Until the prosthetist fits an adapter, the open top of a prosthesis's aluminium shin tube has to be closed against dust and its edge covered, and the closure must stay put when knocked. The tube is 34 mm outside, and from its end face its bore is 30.5 mm wide for a depth of 7 mm, with a wall of 1.75 mm there that must not be overstressed; no working load passes through the part. Yearly need: 25.

A press fit holds the cap with no screw or glue. The plug is 30.57 mm in diameter, 0.07 mm over the bore, and 6 mm long, so it stops short of the seat's end.

I hollow the plug to 27 mm, which leaves a ring 1.8 mm thick, about as stiff as the tube's own wall. The two then share the 0.23% of interference: roughly 0.115% × 69 GPa = 79 MPa in each. Beside the flange the ring hardly gives, and the tube's mouth takes nearly all of it: at most 0.23% × 69 GPa = 159 MPa, still well under the 240 MPa at which 6061-T6 yields. A solid plug would load the tube like that over the plug's whole length.

The flange is 2 mm thick and as wide as the tube, so it covers the edge and stands out nowhere. The cap is turned from 6061-T6 bar, and 0.4 mm chamfers help the plug in and break the rim.

The part in build123d (millimetres):

```python
"""Pylon cap."""

from math import atan2, cos, degrees, dist, radians, sin, tan
from typing import NamedTuple
from build123d import *

PITCH = {2: 0.4, 2.5: 0.45, 3: 0.5, 4: 0.7, 5: 0.8, 6: 1}
FINE = 1  # pitch of the fine threads
LEAD_IN = 0.4
DRILL_POINT = 0.3  # height of a 118 degree point, in diameters
PYLON_D = 34
CAP_T, CAP_PLUG, CAP_SEAT_D, CAP_TIGHT = 2, 6, 30.5, 0.07
CAP_HOLLOW = 27


def step(start, angle, length):
    return (start[0] + length * cos(radians(angle)), start[1] + length * sin(radians(angle)))


def heading(a, b):
    return degrees(atan2(b[1] - a[1], b[0] - a[0]))


UP = (0, 0, 1)


def chain(arcs):
    """A face from (start, middle, end) arcs, joined by straight lines."""
    edges = []
    for (start, middle, end), following in zip(arcs, arcs[1:] + arcs[:1]):
        if dist(start, end) > 1e-6:
            edges.append(Edge.make_three_point_arc(start, middle, end))
        if dist(end, following[0]) > 1e-6:
            edges.append(Edge.make_line(end, following[0]))
    face = Face(Wire(edges))
    return face if face.normal_at().Z > 0 else -face


def rounded_corners(corners):
    arcs = []
    for k, (x, y, *radius) in enumerate(corners):
        radius = abs(radius[0]) if radius else 0
        before, after = heading(corners[k - 1], (x, y)), heading((x, y), corners[(k + 1) % len(corners)])
        turn = (after - before + 180) % 360 - 180
        back, square = radius * tan(radians(abs(turn) / 2)), 90 if turn > 0 else -90
        start = step((x, y), before, -back)
        middle = step(step(start, before + square, radius), before + turn / 2 - square, radius)
        arcs.append((start, middle, step((x, y), after, back)))
    return arcs


def outline(*corners):
    """A polygon of corners (x, y) or (x, y, radius)."""
    return chain(rounded_corners(corners))


def turned(profile, mode=Mode.ADD):
    """Revolves corners (radius, z) about Z."""
    return revolve(Plane.XZ * outline(*profile), Axis.Z, mode=mode)


class Bore(NamedTuple):
    """A hole from its mouth inward. kind: drill, ream, tap or flat; mouth: the diameter of its chamfer."""

    at: tuple
    way: tuple
    d: float
    depth: float
    kind: str = "drill"
    blind: bool = False
    mouth: float = 0
    fine: bool = False

    @property
    def pitch(self):
        return FINE if self.fine else PITCH[self.d]

    @property
    def pilot(self):
        """The drill's diameter."""
        return round({"tap": lambda: self.d - self.pitch, "ream": lambda: round(self.d * 2) / 2 - (0.25 if self.d > 13 else 0.2)}.get(self.kind, lambda: self.d)(), 2)

    @property
    def pilot_depth(self):
        return self.depth + self.blind * {"tap": lambda: 2 * self.pitch, "ream": lambda: 1}.get(self.kind, lambda: 0)()

    def profile(self):
        radius, sunk = self.d / 2, max(self.mouth - self.d, 0) / 2
        points = [(0, 0), (radius + sunk, 0)] + [(radius, sunk)] * (sunk > 0)
        points.append((radius, self.depth))
        if self.pilot_depth > self.depth:
            points += [(self.pilot / 2, self.depth), (self.pilot / 2, self.pilot_depth)]
        return points + [(0, self.pilot_depth + DRILL_POINT * self.pilot * (self.blind and self.kind != "flat"))]


def drill(bores):
    for bore in bores:
        add(Plane(bore.at, z_dir=bore.way) * Solid.revolve(Plane.XZ * outline(*bore.profile()), 360, Axis.Z), mode=Mode.SUBTRACT)


def cap_profile(d, plug_d, plug_long):
    plug = plug_d / 2
    return [(0, -plug_long), (plug - LEAD_IN, -plug_long), (plug, LEAD_IN - plug_long), (plug, 0), (d / 2, 0), (d / 2, CAP_T - LEAD_IN), (d / 2 - LEAD_IN, CAP_T), (0, CAP_T)]


PYLON_CAP_PROFILE = cap_profile(PYLON_D, CAP_SEAT_D + CAP_TIGHT, CAP_PLUG)
CAP_BORE = Bore((0, 0, -CAP_PLUG), UP, CAP_HOLLOW, CAP_PLUG, "flat", blind=True)

with BuildPart() as cap:
    turned(PYLON_CAP_PROFILE)
    drill([CAP_BORE])

result = cap.part
```
